- A hand hold under a hinged arm that carries a solar paddle. On the ground the arm's spring can't lift the paddle, so a technician pushes the arm up by this hold until its lock drops in.
- The arm offers a flat seat 14 mm long and 24 mm wide, with an M5 thread 7.5 mm deep, square to the seat.
- Datum: the seat's face. The hand needs at least 50 mm below it.
- Push: up to 60 N along the hold, and 30 N sideways at its end.
- It stays on in flight, near a magnetometer, and must be light and non-magnetic.
- Four a year, one for each arm.

A plain stud with a broad end is enough. The head is 22 mm across and 7 mm thick, with chamfered rims, so a palm can press on it. The shank is 8 mm thick, and the whole stands 62 mm off the arm, which leaves 55 mm for the fingers.

The sideways push decides the strength: 30 N × 62 mm = 1.9 N m. That bends the shank with 37 MPa. At the seat the lug tips about its 4 mm shoulder and pulls the thread's 3.8 mm neck with about 465 N, or 41 MPa. 7075 carries both easily and is light and non-magnetic.

It is turned from bar with its thread in one piece. The neck behind the thread lets the shoulder seat fully.

CAD program (FreeCAD, mm):

```python
"""Arm lug, drawn upside down: Z = 0 is the seat's face, and +Z points away from the arm, to the head."""

import FreeCAD as App
import Part
from FreeCAD import Vector

LUG_L = 62


def half_section(points):
    """The (r, z) profile of a round piece, to be revolved about Z."""
    corners = [Vector(r, 0, z) for r, z in points]
    return Part.Face(Part.makePolygon(corners + corners[:1]))


LUG_PROFILE = [(0, -6.5), (2, -6.5), (2.5, -6), (2.5, -1.3), (1.9, -1.3), (1.9, 0), (4, 0), (4, LUG_L - 7), (10, LUG_L - 7), (11, LUG_L - 6), (11, LUG_L - 1), (10, LUG_L), (0, LUG_L)]


def make_arm_lug():
    return half_section(LUG_PROFILE).revolve(Vector(0, 0, 0), Vector(0, 0, 1), 360)


result = make_arm_lug()
Part.show(result)
```
